The rear cover of a wheeled robot is a thin formed shell that slides on from behind. At hip height it needs stiffening, and something that draws it to the robot's mast. This is the right-hand piece.

- Datum: the plane of the cover's side seam, and the robot's centre line.
- At this height the inside of the cover is roughly a half ellipse seen from above, 156 mm from the centre line at the seam and about 128 mm deep. It also slopes; the exact surface comes with the cover.
- A flange inside the seam fills the first 3.5 mm behind the datum plane.
- On the mast is a steel disc, 20 mm across, its face 44 mm behind the datum plane, its centre 50 mm from the centre line and 724 mm above the floor. A magnet of 15 x 3 mm has to meet it.
- Keep 20 mm beside the centre line free for a push button.
- Staff push the robot along by this cover, with about 40 N.
- 60 a year.

The piece has to lie against a surface that curves both ways and still present a flat magnet seat, so it is printed in PA12 and glued in.

A wall 3 mm thick and 14 mm high follows the cover's inside, with 0.1 mm left for the glue. It starts just behind the seam flange and ends 24 mm from the centre line, clear of the button. A 3 mm web at mid-height joins this wall to the magnet seat, so a push on the cover runs through the web to the mast instead of denting the shell.

The web's front face stands 0.3 mm off the steel disc. The magnet's pocket is 15.2 mm wide and 2.75 deep, in a 20 mm boss. The 3 mm magnet therefore stands slightly proud and touches the disc before the print does.

CAD program (CadQuery, mm):

```python
"""Hip rib right. x runs to the rear, with the seam plane at x = 20; y runs to the right from the centre line, and z up from the floor."""

import math
import cadquery as cq

FRONT, REAR = -1, 1
TAPE = 0.05
DRESS = [
    (-271, 5, 296, 5, 262, 2.9, 2.3),
    (-268, 110, 296, 110, 260, 2.9, 2.3),
    (-255, 230, 286, 230, 247, 2.8, 2.25),
    (-238, 350, 260, 370, 231, 2.7, 2.2),
    (-222, 450, 219, 520, 208, 2.6, 2.15),
    (-210, 515, 176, 655, 187, 2.5, 2.15),
    (-200, 555, 138, 762, 171, 2.4, 2.1),
    (-182, 590, 121, 797, 158, 2.3, 2.1),
    (-142, 680, 105, 862, 138, 2.3, 2.1),
    (-103, 820, 100, 940, 123, 2.3, 2.1),
    (-70, 960, 100, 1010, 116, 2.3, 2.1),
    (-53, 1036, 100, 1062, 114, 2.3, 2.1),
    (-39, 1112, 100, 1112, 114, 2.3, 2.1),
]
SEAM_X, SEAM_GAP = 20, 1  # where front and rear shells meet, and the gap between formed shells
DRESS_WALL = 2.5
RIM_T = 3
DRAFT = 3  # of the formed shells at their rims
MAST_X = 40
MAST_Y = 50
MAST_D = 40
HIP_Z, HIP_H, HIP_WALL, HIP_INNER = 724, 14, 3, 24  # the rib's middle above the floor, its height, its thickness, and where it ends beside the centre line
KEEPER, HIP_MAGNET = (20, 4), (15, 3)


def block(x0, x1, y0, y1, z0, z1):
    """A box between two corners."""
    return cq.Workplane("XY", origin=(x0, y0, z0)).box(x1 - x0, y1 - y0, z1 - z0, centered=False)


def tan(degrees):
    return math.tan(math.radians(degrees))


def blend(rows, count):
    """Rows at even steps, on curves that pass through the given ones and never overshoot them."""
    steps = [math.dist(a[:5], b[:5]) for a, b in zip(rows, rows[1:])]
    rates = [[(v - u) / h for u, v in zip(a, b)] for a, b, h in zip(rows, rows[1:], steps)]
    slopes = [rates[0], *([2 * p * q / (p + q) if p * q > 0 else 0 for p, q in zip(a, b)] for a, b in zip(rates, rates[1:])), rates[-1]]
    out = []
    for i in range(count):
        s, k = i * sum(steps) / (count - 1), 0
        while k < len(steps) - 1 and s > steps[k]:
            s, k = s - steps[k], k + 1
        t, h = s / steps[k], steps[k]
        out.append([(1 + 2 * t) * (1 - t) ** 2 * a + t * (1 - t) ** 2 * h * p + t * t * (3 - 2 * t) * b + t * t * (t - 1) * h * q for a, b, p, q in zip(rows[k], rows[k + 1], slopes[k], slopes[k + 1])])
    return out


def half_hoop(row, below, above, end, count=20):
    """Points round the front or rear half of one row, with one more past the seam at each side. At every height the seam is the widest place."""
    x0, z0, x1, z1, half, front, rear = row
    seam_z = lambda r: r[1] + (r[3] - r[1]) * (SEAM_X - r[0]) / (r[2] - r[0])
    lean = tan(DRAFT) - end * (z1 - z0) / (x1 - x0) * (above[4] - below[4]) / (seam_z(above) - seam_z(below))
    n, reach = (rear, x1 - SEAM_X) if end == REAR else (front, SEAM_X - x0)
    plan = []
    for k in range(count + 1):
        c, s = math.sin(math.pi * k / count), -math.cos(math.pi * k / count)
        r = (abs(c) ** n + abs(s) ** n) ** (-1 / n)
        plan.append((reach * r * c, (half - lean * reach * r * c * (1 - r * c / 2)) * r * s))
    past = max(plan[1][0], 16)
    plan = [(-past, -half - past * lean), *plan, (-past, half + past * lean)]
    return [cq.Vector(SEAM_X + end * u, end * y, z0 + (z1 - z0) * (SEAM_X + end * u - x0) / (x1 - x0)) for u, y in plan]


def dress(end, inset=0.0):
    """The front or rear half of skirt and waist as one solid, inset square to its skin. It runs on past the seam."""
    rows, wires = blend(DRESS, 30), []
    rings = [half_hoop(row, rows[max(i - 1, 0)], rows[min(i + 1, len(rows) - 1)], end) for i, row in enumerate(rows)]
    for i, ring in enumerate(rings):
        below, above, points = rings[max(i - 1, 0)], rings[min(i + 1, len(rings) - 1)], []
        up = (ring[len(ring) // 2] - ring[0]).cross(ring[-1] - ring[0])
        for k, point in enumerate(ring):
            along = ring[min(k + 1, len(ring) - 1)] - ring[max(k - 1, 0)]
            normal, level = along.cross(above[k] - below[k]).normalized(), along.cross(up).normalized()
            points.append(point - level * (inset / normal.dot(level)))
        skin = cq.Edge.makeSpline(points, parameters=[float(k) for k in range(len(points))])
        wires.append(cq.Wire.assembleEdges([skin, cq.Edge.makeLine(points[-1], points[0])]))
    return cq.Solid.makeLoft(wires)


RIM_X = {end: SEAM_X + end * (SEAM_GAP + RIM_T) / 2 for end in (FRONT, REAR)}
MAST_REAR = MAST_X + MAST_D / 2


def make_hip_rib_right():
    """Glued into the rear skirt, behind its seam flange. Its magnet draws the skirt to the mast."""
    low, high, skin, face = HIP_Z - HIP_H / 2, HIP_Z + HIP_H / 2, DRESS_WALL + 2 * TAPE, MAST_REAR + KEEPER[1] + 0.3
    front = RIM_X[REAR] + RIM_T / 2 + TAPE
    rib = block(front, 200, HIP_INNER, 200, low, high).intersect(dress(REAR, skin))
    rib = rib.cut(block(0, 200, 0, 200, low - 1, high + 1).intersect(dress(REAR, skin + HIP_WALL)))
    web = (
        cq.Workplane("XY", origin=(0, 0, HIP_Z - HIP_WALL / 2))
        .polyline([(front, 200), (front, 135), (face, MAST_Y + 30), (face, HIP_INNER), (200, HIP_INNER), (200, 200)])
        .close()
        .extrude(HIP_WALL)
        .edges(cq.selectors.NearestToPointSelector((face, MAST_Y + 30, HIP_Z)))
        .fillet(20)
        .intersect(dress(REAR, skin + 1))
    )
    magnet_place = cq.Workplane("YZ", origin=(face, MAST_Y, HIP_Z))
    boss = magnet_place.circle(HIP_MAGNET[0] / 2 + 2.5).extrude(6)
    pocket = magnet_place.circle((HIP_MAGNET[0] + 0.2) / 2).extrude(HIP_MAGNET[1] - 0.25)
    return rib.union(web).union(boss).cut(pocket)


result = make_hip_rib_right()
```
